The rear side of a press base is closed by removable panels, but the vacuum pump's line comes out there and must stay connected when a panel is taken off. Design the fixed cover round the line.

Datum: floor level below the middle of the column, on the frame's outer face; x away from the column, z up. The line is an 88.9 mm tube at x 460, z 430. It ends outside the frame in a 145 mm flange, which is already welded on. Two rails of the welded frame offer M4 threads at x 480, z 105 and z 588.

The column's cover ends at x 295. The panel is 1.5 mm thick, leaves an opening up to x 682 and z 622, and has its lower edge at z 50.

Behind the cover runs a driven chain, 84 mm in from the frame's outer face and with its upper edge at z 217. The cover must keep hands away from it.

The cover carries only its own weight, in factory air. We need 60 a year.

The pump line stays connected, so this piece has to stay on the frame while the panel beside it comes off. It is a flat plate of 380 × 570 mm, which leaves a 2 mm seam to the panel and 5 mm to the column's cover.

It is laser cut from 1.5 mm DC01 sheet and powder coated. With the panel's thickness, and on the same frame face, it lies flush with the panel. It needs no folds: it weighs about 2.3 kg and lies against a rail near its top and its bottom.

The hole is 160 mm wide, far more than the tube needs, because the plate has to pass over the 145 mm flange. That leaves 7.5 mm all round, so the plate can go on last, after the pipework.

Round the 88.9 mm tube, though, the hole leaves a gap of 35.5 mm. A hand fits through, and the chain runs only about 160 mm from the hole's edge; ISO 13857 asks for 850 mm behind a slot of that width. So two half rings of the same sheet, 200 mm outside and 95 mm inside, are screwed on round the tube once the plate is up. They come in behind the flange, one from above and one from below. Four M4 rivet nuts in the plate, on a circle of 180 mm, take their screws clear of the flange, and the half rings lie on the nuts' heads, 1 mm off the plate. They add 0.3 kg, which makes 2.6 kg in all. They are pieces of their own, cut with a 1 mm seam between them and two 5 mm holes each, at 45° to the seam; the model below is the plate, with the 6 mm holes for the nuts.

The gap is then 3 mm, or 6.1 mm on one side if the tube touches the other. Behind a slot of 6 to 8 mm ISO 13857 asks for 20 mm, and the chain is about 185 mm from the half rings' inner edge, so the cover keeps hands away from it.

Two 5 mm holes take the M4 screws into the rails. They allow 0.5 mm each way for the scatter of threads in a welded frame.

The model, in CadQuery:

```python
"""Vacuum port plate."""

import cadquery as cq

SIDES = (-1, 1)
SKIN = 1.5  # doors, panels and covers
WIDE = {4: 5, 8: 11}  # clearance holes that take up the scatter of a welded frame
PRESS_X = 2180  # end of the press base
TUBE = 60
BASE_UNDER = 55
BOTTOM_RAIL_H = 100
CASE_RAIL_H = 120
BOTTOM_RAIL_Z = BASE_UNDER + BOTTOM_RAIL_H / 2
FRAME_X = PRESS_X - TUBE
BEARING_PLATE_W = 160
STAY = 40
PORT_PLATE_X = 680
PORT_PLATE_TOP = 620
SIDE_PANEL_X, SIDE_PANEL_UNDER = (300, FRAME_X), 50
SIDE_PANEL_MID = sum(SIDE_PANEL_X) / 2
SIDE_PANEL_SCREWS = FRAME_X - BEARING_PLATE_W - STAY / 2 - SIDE_PANEL_MID
STAY_X = tuple(SIDE_PANEL_MID + s * SIDE_PANEL_SCREWS for s in SIDES)
STAY_SCREW_Z = 980
FLOOR_TOP, FLOOR_T = 860, 12
FLOOR_UNDER = FLOOR_TOP - FLOOR_T
BEAM_H = 200
CASE_RAIL_TOP = FLOOR_UNDER - BEAM_H
CASE_RAIL_Z = CASE_RAIL_TOP - CASE_RAIL_H / 2
SIDE_PANEL_SCREW_Z = (BOTTOM_RAIL_Z, CASE_RAIL_Z, STAY_SCREW_Z)
PIPE_Z = 430
PORT_HOLE = 160
CASE_PORT = (460, 500)
RIVET_HOLE = 6  # M4 rivet nuts, which hold the half rings round the tube
RIVET_SPAN = 180 / 2**0.5  # four on a circle of 180, clear of the flange


def rivet_nuts(x):
    return [(x + i * RIVET_SPAN / 2, PIPE_Z + j * RIVET_SPAN / 2) for i in SIDES for j in SIDES]


def port_plate(ports):
    """Origin on the floor in the middle of the column, halfway through the sheet; +x away from the column, +y up (the brief's z)."""
    return (
        cq.Workplane("XY", origin=(SIDE_PANEL_X[0], SIDE_PANEL_UNDER, 0))
        .box(
            PORT_PLATE_X - SIDE_PANEL_X[0],
            PORT_PLATE_TOP - SIDE_PANEL_UNDER,
            SKIN,
            centered=(False, False, True),
        )
        .faces(">Z")
        .workplane(origin=(0, 0, 0))
        .pushPoints([(abs(x), PIPE_Z) for x, _ in ports])
        .hole(PORT_HOLE)
        .faces(">Z")
        .workplane(origin=(0, 0, 0))
        .pushPoints([(STAY_X[0], z) for z in SIDE_PANEL_SCREW_Z[:2]])
        .hole(WIDE[4])
        .faces(">Z")
        .workplane(origin=(0, 0, 0))
        .pushPoints([q for x, _ in ports for q in rivet_nuts(abs(x))])
        .hole(RIVET_HOLE)
    )


result = port_plate([CASE_PORT])
```
